A vertical 10 mm rod, tapped M6 in its top end, sinks with the wearer if his knees give way. We need its head, which does two jobs: it lands on a rubber ring and stops the fall, and just before that it pushes a limit switch.

Datum is the rod's axis and the ring's top. The ring is 24 mm outside, 11 mm inside. The switch's roller, 12 mm in diameter, has its centre 5 mm above the ring's top and 18.5 mm from the axis. It must be free until the last 6 mm of travel, needs about 2 mm of push to open and can take 5. It must stay open while the rubber squashes, by up to 6 mm. The head carries 500 N. One needed.

The head can end up at any angle when its screw is tightened, so the cam must work all round. That makes it a round part, turned in one piece from 303 stainless bar, which won't rust under the roller.

The foot is 24 mm across, the same as the ring, and passes the roller with 0.5 mm to spare. Over the next 7 mm a cone widens to 32 mm. The roller meets it about 5.7 mm before landing and has been pushed 3.2 mm when the foot touches the rubber.

Above the cone a cylindrical rim goes on to 11.5 mm. As the rubber squashes, the roller climbs onto it and stays pushed by 3.5 mm, inside the 5 mm limit, for 6.5 mm of squash.

An M6 cap screw holds the cam to the rod. Its head is sunk in an 11 mm counterbore, over a 5 mm floor that passes the load into the screw.

The part in build123d (millimetres):

```python
"""Trip cam."""

import functools
from build123d import *

CLEAR = {3: 3.4, 4: 4.5, 5: 5.5, 6: 6.6, 8: 9}
COUNTERBORE = {4: 8, 5: 9.5, 6: 11, 8: 14}
LEAD_IN = 0.5
CUSHION_D = 24
CAM_D = 32
CAM_H = 12
CAM_RAMP = 7
CAM_FLOOR = 5
piece = functools.cache


def outline(*points):
    """A polygon through the points, whichever way round they run."""
    area = sum(a[0] * b[1] - a[1] * b[0] for a, b in zip(points, points[1:] + points[:1]))
    with BuildSketch() as sketch:
        Polygon(*(points if area > 0 else points[::-1]), align=None)
    return sketch.sketch


def turned(*points):
    """Revolves a half section, given as (diameter, z), about Z."""
    revolve(Plane.XZ * outline(*[(d / 2, z) for d, z in points]), Axis.Z)


@piece
def make_trip_cam():
    """It is the head of the right hanger rod: its foot lands on the rubber ring, and its ramp pushes the fall switch."""
    with BuildPart() as part:
        turned((CLEAR[6], 0), (CUSHION_D, 0), (CAM_D, CAM_RAMP), (CAM_D, CAM_H - LEAD_IN), (CAM_D - 2 * LEAD_IN, CAM_H), (COUNTERBORE[6], CAM_H), (COUNTERBORE[6], CAM_FLOOR), (CLEAR[6], CAM_FLOOR))
    return part.part


result = make_trip_cam()
```
